- Joint pin of a crank-driven lift: eight in each robot, 1,600 a year.
- One end is held fast in a 16 mm bore through a 20 mm steel plate, and must not come through the far side.
- On the other end swings a link 12 mm thick. Its lined bush has a 16 mm bore and a flange 1 mm thick and 24 across, on the plate's side.
- A clamping cap, 8 mm thick, stands on the same plate face beside the pin. The link sweeps across it and must not touch.
- The link needs a few tenths of end play and must come off for service.
- Load: up to 7.2 kN across the pin, at the link's middle.
- Slow half-turns, dust, no greasing.

The link has to clear an 8 mm cap, so a collar 22 across and 9 long sets it off. With the bush's flange the link runs 10 mm from the plate, 2 mm over the cap.

That makes the pin a cantilever: 7.2 kN × 16 mm = 115 N m at the plate's face, or 287 MPa in a 16 mm section. The tough core of 16MnCr5 bears it, and the hardened, ground surface suits a lined bush that is never greased. Pressure in the bush, 11 mm of which lies in the link, is 7,200/(16 × 11) = 41 MPa.

The fixed end is 16.03 mm, for a press fit, and 19 long, so it stops 1 mm inside the plate. The collar ends the pressing. The running end is 15.97 mm. A groove for a standard 16 mm circlip leaves 0.3 mm of end play and lets the link come off. Everything is round, so it is turned from both ends and then ground.

CAD program (FreeCAD, mm):

```python
"""Link pin. The end toward -z is pressed into the plate, whose face lies on z = 0."""

import FreeCAD as App
import Part
from FreeCAD import Vector

END_PLAY = 0.3
CRANK_T = 20
LINK_T = 12
LINK_PIN_D = 16
LINK_PRESS = 0.03
LINK_PLAY = 0.03
COLLAR_D = 22
COLLAR_L = 9
CIRCLIPS = {25: (23.9, 1.2, 3, 4.4), 16: (15.2, 1, 2.2, 3.7)}  # DIN 471: groove, thickness, width, lug
LEAD = 0.5  # lead-in chamfer


def half_section(profile):
    """A face for revolving about z, through (r, z)."""
    points = [Vector(r, 0, z) for r, z in profile]
    return Part.Face(Part.makePolygon(points + points[:1]))


LINK_GRIP = COLLAR_L + 1 + LINK_T + END_PLAY  # from the plate's face to the circlip
LINK_PIN_IN, LINK_PIN_OUT = CRANK_T - 1, LINK_GRIP + 3.2

seat, r, groove, width = (LINK_PIN_D + LINK_PRESS) / 2, (LINK_PIN_D - LINK_PLAY) / 2, CIRCLIPS[LINK_PIN_D][0] / 2, CIRCLIPS[LINK_PIN_D][1] + 0.1
pin = half_section([
    (0, -LINK_PIN_IN),
    (seat - LEAD, -LINK_PIN_IN),
    (seat, 1.5 - LINK_PIN_IN),
    (seat, 0),
    (COLLAR_D / 2, 0),
    (COLLAR_D / 2, COLLAR_L),
    (r, COLLAR_L),
    (r, LINK_GRIP),
    (groove, LINK_GRIP),
    (groove, LINK_GRIP + width),
    (r, LINK_GRIP + width),
    (r, LINK_PIN_OUT - LEAD),
    (r - LEAD, LINK_PIN_OUT),
    (0, LINK_PIN_OUT),
]).revolve(Vector(0, 0, 0), Vector(0, 0, 1), 360)

result = pin
Part.show(result)
```
